At the far corner of a climbing robot's chain loop, a wheel without drive must turn the chain through 126°. The chain's rollers are 7.75 mm across, their centres pass 28.54 mm from the axis, and the inner plates leave 3.3 mm between them. The wheel runs on two flanged polymer bushes, 17 mm outside with 8 mm in the bore and a flange 23 x 1 mm, on a fixed axle between faces 23.6 mm apart. Feet straddle the chain, so parts more than 4.8 mm from its plane must stay within 20 mm of the axis. From 8.1 mm on, the wheel's ends stand in 28 mm holes in the track plates. The chain pulls with 350 N, 700 at the peak, at up to 8 m/min in rain and dust. We build 24 a year.

The chain's rollers can roll on a plain rim, so this wheel needs no teeth. The rim is 49.2 mm across, which puts the roller centres on their line with 0.05 mm to spare.

At 700 N each roller presses with 2 × 700 × sin 12.9° = 312 N on a tread 2.2 mm wide. The contact pressure is about 1,220 MPa, too much for soft stainless. I therefore turn it from 420, harden it, and grind tread and bore. Beside the tread the rim tapers over 1.2 mm of height to lead the chain in; the disc behind it is 2.8 mm thick.

The hub is 21.3 mm long. With two 1 mm flanges it leaves 0.3 mm of end play. It is 24 mm across, so 3.5 mm of wall backs the pressed bushes. Sharp ends on the bore would shave the bushes on their way in and keep the flanges from seating, so both ends have a chamfer of 0.5 mm at 45°, turned before hardening. A 0.8 mm fillet joins disc and hub, since a sharp corner there could start a crack in hardening.

CAD program (build123d, mm):

```python
"""Idler wheel. It bears the chain's full pull in a climb, and runs on two bushes.

Only the entries "Idler wheel" in PROFILES and BORES shape it. The other entries, with their sizes and comments, belong to other turned parts of the robot.
"""

from math import pi, sin
from build123d import *

PITCH = 12.7
CHAIN_ROLLER_D = 7.75
TEETH = 14
TOOTH_W = 2.8
TOOTH_TIP_D = 61
TOOTH_TIP_W = 1.3  # side relief, which leads in a chain that runs 1 mm high or low
TOOTH_RELIEF_D = 52
SPROCKET_HUB_D = 26
SPROCKET_HUB_L = 16
IDLER_HUB = (24, 21.3)
IDLER_FILLET = 0.8
IDLER_LEAD_IN = 0.5  # chamfer at both ends of the bore, for the pressed bushes and the roots of their flanges
IDLER_TREAD = (2.2, 1.2)
IDLER_BUSH = (15, 17, 9, 23, 1)  # bore, outside, length, flange and its thickness, to ISO 3547
CORNER_R = PITCH / 2 / sin(pi / TEETH)
IDLER_D = 2 * CORNER_R - CHAIN_ROLLER_D - 0.1
CHAIN_Z = 105
GAP = 16.2  # between the two track plates
FLOOR_T = 3.2
FLOOR_Z = CHAIN_Z + GAP / 2 + FLOOR_T
GUIDE_T = 8
GUIDE_BUSH_D = 15
SPACER_D = 12
SPIGOT_D = 9
SPIGOT_L = 2.5
PIN_PLUG = (8, 0.5)  # closes a hole over the chain's line at each corner, through which a holder's pin or a pin of the chain is pushed out
PIN_PLUG_HEAD = (10, 1.2)  # the guide rollers pass 0.5 over it
PIN_PLUG_RELIEF = (7.3, 0.9)
B6002 = (15, 32, 9, 20.4)
B6001 = (12, 28, 8, 17.1)
TIGHT = 0.01  # k5 on shafts, M7 in the brush's seats
SEAT_FLOOR = 3.7  # from the track plate's inner face
SEAT_GAP = GAP + 2 * SEAT_FLOOR
BEARING_GAP = SEAT_GAP + 0.2  # the drive shaft floats by the difference, so no screw's force passes through the balls
MOTOR_PLATE_T = 6.35
GEARBOX_Z = 152
SHAFT_Z = (-20.4, 85)  # from the chain's plane
POST_D = 15.875
DECK_Z = 175
CROSS_Z = 262
RAIL_H = 45
RAIL_WALL = 2
ROPE_SLEEVE_D = 12
SHEET_T = 1.52
GUIDE_PLATE_T = 6
ROD_COLLAR = (14, 1.5, 8)  # flange, its thickness, neck; lets the piston rod find its own line beside the slide
ROD = 19.05
FORK_W = 36
PIN_D = 8
BUSH_D = 12
BUSH_L = 19.6
SLEEVE_D = 8  # takes the saddle bolts' squeeze off the tube
BRUSH_HALF = 366
CORE_D = (42, 34)
HUB_PLUG = 20
END_X = 371
CASE_WALL = 10
PULLEY_W = 12
PULLEY_BORE = 10
BOX = (240, 315, 102)
LID_POST_D = 9.525
GASKET = (10, 6, 1.6)  # width, thickness, squeeze
BONDED_SEALS = {3: (3.1, 6.4, 1.2), 4: (4.1, 7.2, 1)}  # one on each hole in the floor
CLEAR = {3: 3.4, 4: 4.5, 5: 5.5, 6: 6.6, 8: 8.4}
LID_Z = BOX[2] + GASKET[1] - GASKET[2]
ON_SEAL = {thread: SHEET_T + seal[2] for thread, seal in BONDED_SEALS.items()}
POSTS = {"Deck post": (POST_D, DECK_Z - FLOOR_Z, 6, 15), "Motor post": (POST_D, GEARBOX_Z - MOTOR_PLATE_T - FLOOR_Z, 6, 14),
         "Tall post": (POST_D, CROSS_Z - FLOOR_Z, 6, 15), "Lid post": (LID_POST_D, LID_Z - ON_SEAL[4], 4, 10)}  # diameter, length, thread, its depth


def outline(points, plane=Plane.XY):
    """A sketch through corners (u, v), or (u, v, radius) where they are rounded."""
    if sum(a[0] * b[1] - a[1] * b[0] for a, b in zip(points, [*points[1:], points[0]])) < 0:
        points = points[::-1]
    with BuildSketch(plane) as section:
        Polygon(*[p[:2] for p in points], align=None)
        for u, v, radius in (p for p in points if len(p) == 3):
            fillet(section.vertices().sort_by_distance((u, v, 0))[0], radius)
    return section.sketch


def mirrored(points):
    """Corners on one side of the first axis, and their images on the other."""
    return [*points, *[(p[0], -p[1], *p[2:]) for p in reversed(points)]]


def turn(profile, mode=Mode.ADD):
    """Revolves corners (diameter, z) about z."""
    revolve(outline([(d / 2, z) for d, z in profile], Plane.XZ), Axis.Z, mode=mode)


def stepped(start, *steps, edge=0.5):
    """The profile of a shaft that runs from start through steps (diameter, end), with a lead-in at both ends."""
    profile, z = [], start
    for d, end in steps:
        profile += [(d, z), (d, end)]
        z = end
    first, last = steps[0][0], steps[-1][0]
    return [(0, start), (first - 2 * edge, start), (first, start + edge), *profile[1:-1], (last, z - edge), (last - 2 * edge, z), (0, z)]


def chain_wheel(hub, length, relief_d, tip_d, tip_w):
    """The profile of a hub with a disc whose rim tapers to lead the chain in."""
    half = [(0, length / 2), (hub - 1, length / 2), (hub, length / 2 - 0.5), (hub, TOOTH_W / 2), (relief_d, TOOTH_W / 2), (tip_d, tip_w / 2)]
    return mirrored(half)[::-1]


BEARING_TOP = BEARING_GAP / 2 + B6002[2]
PLUG_T = 7
HUB_SHOULDER = (16, END_X - BRUSH_HALF)
HUB_STEPS = [(CORE_D[1] - 0.1, 0), (CORE_D[0] - 2, 3), HUB_SHOULDER]
PULLEY_SEAT = HUB_SHOULDER[1] + CASE_WALL + 1
HUB_NOSE = (PULLEY_BORE - 0.03, PULLEY_SEAT - 0.5)  # starts behind the pulley, whose screw so clamps spacer and inner ring against the hub's shoulder
PROFILES = {
    "Track spacer": stepped(-SPIGOT_L, (SPIGOT_D - 0.05, 0), (SPACER_D, GAP), (SPIGOT_D - 0.05, GAP + SPIGOT_L), edge=0.3),
    "Guide bush": stepped(0, (GUIDE_BUSH_D, (GAP - GUIDE_T) / 2 - 0.1), (SPACER_D, GAP / 2), edge=0.3),
    "Drive sprocket": chain_wheel(SPROCKET_HUB_D, SPROCKET_HUB_L, TOOTH_RELIEF_D, TOOTH_TIP_D, TOOTH_TIP_W),
    "Drive shaft": stepped(SHAFT_Z[0], (B6002[0] + TIGHT, BEARING_TOP), (20, BEARING_TOP + 3), (B6002[0] - 0.02, SHAFT_Z[1])),
    "Distance ring": stepped(0, (20, (BEARING_GAP - SPROCKET_HUB_L) / 2), edge=0.3),
    "Idler wheel": chain_wheel(*IDLER_HUB, IDLER_D - 2 * IDLER_TREAD[1], IDLER_D, IDLER_TREAD[0]),
    "Idler axle": stepped(0, (IDLER_BUSH[0] - 0.06, SEAT_GAP)),
    "Idler plug": stepped(0, (B6002[1] - 0.06, PLUG_T)),
    "Pin plug": [(0, -PIN_PLUG_HEAD[1]), (PIN_PLUG_HEAD[0], -PIN_PLUG_HEAD[1]), *stepped(-PIN_PLUG_HEAD[1], (PIN_PLUG_HEAD[0], 0), PIN_PLUG_RELIEF, (PIN_PLUG[0], FLOOR_T), edge=0.3)[3:]],
    "Rod collar": stepped(-ROD_COLLAR[1], (ROD_COLLAR[0], 0), (ROD_COLLAR[2], GUIDE_PLATE_T + 0.1), edge=0.2),
    "Rope sleeve": stepped(0, (ROPE_SLEEVE_D, RAIL_H - RAIL_WALL), edge=0.3),
    "Rod bush": stepped(-BUSH_L / 2, (BUSH_D + 0.04, BUSH_L / 2), edge=0.3),
    "Rod sleeve": stepped(-ROD / 2, (SLEEVE_D + 0.04, ROD / 2), edge=0.2),
    "Pivot pin": stepped(-3, (12, 0), (PIN_D - 0.05, FORK_W + 0.2), (6, FORK_W + 1), (PIN_D - 0.05, FORK_W + 3.5)),  # groove to DIN 6799
    "Idle hub": stepped(-HUB_PLUG, *HUB_STEPS, (B6001[0] + TIGHT, PULLEY_SEAT - 2)),
    "Drive hub": [*stepped(-HUB_PLUG, *HUB_STEPS, (B6001[0] + TIGHT, HUB_NOSE[1]))[:-1], HUB_NOSE, *stepped(HUB_NOSE[1], (HUB_NOSE[0], HUB_NOSE[1] + PULLEY_W))[3:]],
    "Pulley spacer": stepped(0, (HUB_SHOULDER[0], PULLEY_SEAT - HUB_SHOULDER[1] - B6001[2]), edge=0.2),
    **{name: stepped(0, (d, length)) for name, (d, length, m, deep) in POSTS.items()},
}
BORES = {"Track spacer": CLEAR[6], "Guide bush": CLEAR[6], "Drive sprocket": B6002[0] + 0.03, "Distance ring": B6002[0] + 0.03, "Idler wheel": IDLER_BUSH[1], "Idler plug": CLEAR[6],
         "Rod bush": PIN_D, "Rod sleeve": CLEAR[5], "Rod collar": 5.3, "Rope sleeve": CLEAR[8], "Pulley spacer": B6001[0] + 0.1}

with BuildPart() as part:
    turn(PROFILES["Idler wheel"])
    roots = part.edges().filter_by(GeomType.CIRCLE).filter_by_position(Axis.Z, -TOOTH_W, TOOTH_W).sort_by(SortBy.RADIUS)[:2]
    fillet(roots, IDLER_FILLET)
    Hole(BORES["Idler wheel"] / 2)
    for end in (0, -1):
        chamfer(part.edges().group_by(Axis.Z)[end].sort_by(SortBy.RADIUS)[0], IDLER_LEAD_IN)

result = part.part
```
